- Needed: 100 a year, for a classroom robot arm, indoors.
- The part turns on the waist servo and carries the shoulder servo.
- Datum: waist axis and the face of the waist horn, z = 0; x forward, y left.
- Waist horn: Ø21 mm, pilot Ø8.6 × 1.2 mm, centre screw head inside it and up to z = 2.4, two 2.2 mm screws at x = ±7.
- Below: a greased ring, Ø86 to Ø96 mm, at z = −0.3, on which the part may lean with 15 N.
- Shoulder axis: along y at x = 11, z = 40. Horn face at y = 2.5, facing right; the upper arm swings to the right of it, within 33 mm of the axis at its foot.
- Shoulder servo: case 40.4 × 20 mm, shaft 10.1 mm from one end; ears 54.5 mm long, their front face at y = 16.6, holes 49.5 × 10 mm. Its angle about the shaft is free.
- A rubber band, 5 mm wide, is anchored at x = −28, y = −3.4, z = 12 and pulls 10.5 N.
- The arm's four leads run along y over the disc at x = −39, y = −5, held down by a 2.5 mm cable tie.
- Loads: 0.7 N m tilting, 1.1 N m shoulder stall.

The shoulder servo decides the shape. Hung straight down, its ears would reach 37.4 mm below the shaft, but a 5 mm disc leaves only 35 mm. Laid back at 40° to the disc, their lowest corner stays 3.3 mm above the disc.

Disc and upright are one PLA print, disc down. The disc is Ø96 mm to cover the ring. A blind bore centres it on the horn's pilot and clears the screw head.

The upright is 19 mm thick and starts at y = 4, 1.5 mm behind the horn face. The servo enters from the left into a recess. In front of its ears 12.6 mm of wall remains for pilot holes 11.2 mm deep.

The band lies on a headed peg on its own post, with a low web to the upright. Between head and web is a gap of 1.8 mm, through which the 1.1 mm thick band slips on. The disc also has a tunnel for a cable tie.

The part in FreeCAD (millimetres):

```python
"""Turntable."""

import math
import FreeCAD as App
import Part
from FreeCAD import Vector

SHOULDER_X, SHOULDER_Z = 11, 95
HORN_PLANE = 2.5  # face of the shoulder horn, left of the waist axis
FIT = 0.3  # between printed faces that pass, and a side round the servos
LEAD_IN = 0.5
LINK_GAP = 1.5
SMALL_CLEAR = 2.4
EAR_PILOT, EAR_PILOT_DEPTH = 2.8, 11.2  # for 3.5 tapping screws
STD_LENGTH, STD_WIDTH, STD_AXIS = 40.4, 20, 10.1
STD_HOLE_X = 49.5
STD_HOLE_Y = 10
STD_COLLAR_TOP = 11.6
STD_BUMP, STD_BUMP_X = 10, -8
STD_HORN_TOP = 16.6
STD_MIDDLE = STD_AXIS - STD_LENGTH / 2
STD_HOLES = [(STD_MIDDLE + i * STD_HOLE_X / 2, j * STD_HOLE_Y / 2) for i in (-1, 1) for j in (-1, 1)]
EAR = 2.5  # thickness of the servo's ears
HORN_D, HORN_T, HORN_SCREW_R = 21, 3, 7
HORN_RING_D = 8.6
TIE_R = 5
TIE_W = 2.5
TIE_T = 1
DISC_Z = 55  # face of the waist horn, above the bench like SHOULDER_Z; the part itself has z = 0 at this face
DISC_D, DISC_T, DISC_ROUND = 96, 5, 2.5
UPRIGHT_R, UPRIGHT_T, UPRIGHT_RIM = 22.5, 19, 2.4
UPRIGHT_FRONT, UPRIGHT_BACK, UPRIGHT_NECK_R, UPRIGHT_BACK_R = 24, -34, 10, 25
SERVO_SLANT = 40
HOOK_X, HOOK_H, HOOK_POST, HOOK_POST_T, HOOK_WEB = -28, 7, 6.5, 5, (3, 1.2)  # post for the band, and its web to the upright; the band passes between web and peg
DISC_TIE = Vector(-39, -5, DISC_T + 3)  # holds the arm's leads down, under the upper arm's sweep
LUG_T = 3.2
PEG_D, PEG_H, PEG_HEAD, PEG_HEAD_T = 5, 5.4, 8, 0.7  # at both ends of the band


def polar(radius, angle):
    return Vector(radius * math.cos(math.radians(angle)), 0, radius * math.sin(math.radians(angle)))


def rectangle(length, width, middle, z):
    x, y = length / 2, width / 2
    return Part.makePolygon([
        Vector(middle - x, -y, z),
        Vector(middle + x, -y, z),
        Vector(middle + x, y, z),
        Vector(middle - x, y, z),
        Vector(middle - x, -y, z),
    ])


def servo_window(length, width, middle, depth):
    """Room for a servo's case from z = 0 up, with a lead-in at z = 0."""
    length, width = length + 2 * FIT, width + 2 * FIT
    lead_in = Part.makeLoft([
        rectangle(length + 2 * LEAD_IN, width + 2 * LEAD_IN, middle, 0),
        rectangle(length, width, middle, LEAD_IN),
    ], True, True)
    case = Part.makeBox(length, width, depth, Vector(middle - length / 2, -width / 2, 0))
    return lead_in.fuse(case).removeSplitter()


def standard_seat(depth):
    """What a wall loses to a standard servo that enters shaft first, its window so deep; z = 0 is the face of the horn."""
    ears = EAR - STD_HORN_TOP
    seat = servo_window(STD_LENGTH, STD_WIDTH, STD_MIDDLE, depth).translated(Vector(0, 0, ears))
    cylinders = [Part.makeCylinder(EAR_PILOT / 2, EAR_PILOT_DEPTH, Vector(x, y, ears)) for x, y in STD_HOLES]
    cylinders.append(Part.makeCylinder(STD_WIDTH / 2, -ears, Vector(0, 0, ears)))
    cylinders.append(Part.makeCylinder(STD_BUMP / 2 + LEAD_IN, STD_COLLAR_TOP - EAR + LEAD_IN, Vector(STD_BUMP_X, 0, ears)))
    cylinders.append(Part.makeCylinder(HORN_D / 2 + 1, HORN_T, Vector(0, 0, -HORN_T - LEAD_IN)))
    return seat.multiFuse(cylinders).removeSplitter()


def horn_seat(depth):
    """Pilot bore for a round horn at z = 0, and its two screw holes."""
    radius = HORN_RING_D / 2 + FIT / 2
    seat = Part.makeCone(radius + LEAD_IN, radius, LEAD_IN)
    bores = [Part.makeCylinder(radius, depth)]
    for x in (-HORN_SCREW_R, HORN_SCREW_R):
        bores.append(Part.makeCylinder(SMALL_CLEAR / 2, DISC_T, Vector(x, 0, 0)))
    return seat.multiFuse(bores).removeSplitter()


def tie_tunnel():
    """Way for a cable tie round the y axis."""
    width = TIE_W + 1
    start, axis = Vector(0, -width / 2, 0), Vector(0, 1, 0)
    return Part.makeCylinder(TIE_R + 2 * TIE_T, width, start, axis).cut(Part.makeCylinder(TIE_R, width, start, axis))


def band_peg():
    """From z = 0 up; the cone under its head keeps the band on."""
    cone = (PEG_HEAD - PEG_D) / 2
    peg = Part.makeCylinder(PEG_D / 2, PEG_H)
    return peg.multiFuse([
        Part.makeCone(PEG_D / 2, PEG_HEAD / 2, cone, Vector(0, 0, PEG_H)),
        Part.makeCylinder(PEG_HEAD / 2, PEG_HEAD_T, Vector(0, 0, PEG_H + cone)),
    ]).removeSplitter()


def upright_outline(inset):
    """Side view of the upright, z = 0 at the underside of the disc."""
    centre, radius = Vector(SHOULDER_X, 0, SHOULDER_Z - DISC_Z), UPRIGHT_R - inset
    front, back = UPRIGHT_FRONT - inset, UPRIGHT_BACK + inset
    slant = 90 + SERVO_SLANT
    crest = centre + polar(radius, slant)

    # centre of the round at the knee, tangent to the back and the slant
    knee_r = UPRIGHT_BACK_R - inset
    normal = polar(1, slant)
    knee_x = back + knee_r
    knee = Vector(knee_x, 0, centre.z + (radius - knee_r - (knee_x - centre.x) * normal.x) / normal.z)
    knee_top = knee + polar(knee_r, slant)
    knee_end = Vector(back, 0, knee.z)

    # centre of the round at the neck, tangent to the front and the shoulder
    neck_r = UPRIGHT_NECK_R + inset
    neck_x = front + neck_r
    neck = Vector(neck_x, 0, centre.z - math.sqrt((radius + neck_r) ** 2 - (neck_x - centre.x) ** 2))
    neck_angle = math.degrees(math.atan2(centre.z - neck.z, centre.x - neck.x))
    neck_start = Vector(front, 0, neck.z)
    neck_top = neck + polar(neck_r, neck_angle)

    back_foot, front_foot = Vector(back, 0, DISC_T), Vector(front, 0, DISC_T)
    curves = [
        Part.LineSegment(crest, knee_top),
        Part.Arc(knee_top, knee + polar(knee_r, (slant + 180) / 2), knee_end),
        Part.LineSegment(knee_end, back_foot),
        Part.LineSegment(back_foot, front_foot),
        Part.LineSegment(front_foot, neck_start),
        Part.Arc(neck_start, neck + polar(neck_r, (neck_angle + 180) / 2), neck_top),
        Part.Arc(neck_top, centre + polar(radius, 0), crest),
    ]
    return Part.Face(Part.Wire([curve.toShape() for curve in curves]))


face = HORN_PLANE + LINK_GAP
horn = App.Placement(
    Vector(SHOULDER_X, HORN_PLANE, SHOULDER_Z - DISC_Z),
    App.Rotation(Vector(1, 0, 0), 90) * App.Rotation(Vector(0, 0, 1), SERVO_SLANT),
)
table = Part.makeCylinder(DISC_D / 2, DISC_T)
table = table.makeFillet(DISC_ROUND, [e for e in table.Edges if e.BoundBox.ZMin > DISC_T - 0.01])
table = table.makeChamfer(LEAD_IN, [e for e in table.Edges if e.BoundBox.ZMax < 0.01])
upright = upright_outline(0).translated(Vector(0, face, 0)).extrude(Vector(0, UPRIGHT_T, 0))
ears = HORN_PLANE + STD_HORN_TOP - EAR
upright = upright.cut(upright_outline(UPRIGHT_RIM).translated(Vector(0, ears, 0)).extrude(Vector(0, UPRIGHT_T, 0)))
table = table.fuse(upright).removeSplitter()
table = table.cut(standard_seat(UPRIGHT_T).transformed(horn.toMatrix()))
table = table.cut(horn_seat(DISC_T - 2))  # blind, over the centre screw
table = table.cut(tie_tunnel().translated(DISC_TIE))

post = HORN_PLANE - LUG_T - PEG_H
hook = Part.makeBox(  # post for the band
    HOOK_POST, HOOK_POST_T, HOOK_H + HOOK_POST / 2,
    Vector(HOOK_X - HOOK_POST / 2, post - HOOK_POST_T, DISC_T),
)
hook = hook.makeFillet(1, [e for e in hook.Edges if e.BoundBox.ZLength > HOOK_H])
web = Part.makeBox(HOOK_WEB[0], face - post, HOOK_WEB[1], Vector(HOOK_X - HOOK_WEB[0] / 2, post, DISC_T))
peg_place = App.Placement(Vector(HOOK_X, post, DISC_T + HOOK_H), App.Rotation(Vector(1, 0, 0), -90))
peg = band_peg().transformed(peg_place.toMatrix())

result = table.multiFuse([hook, web, peg]).removeSplitter()
Part.show(result)
```
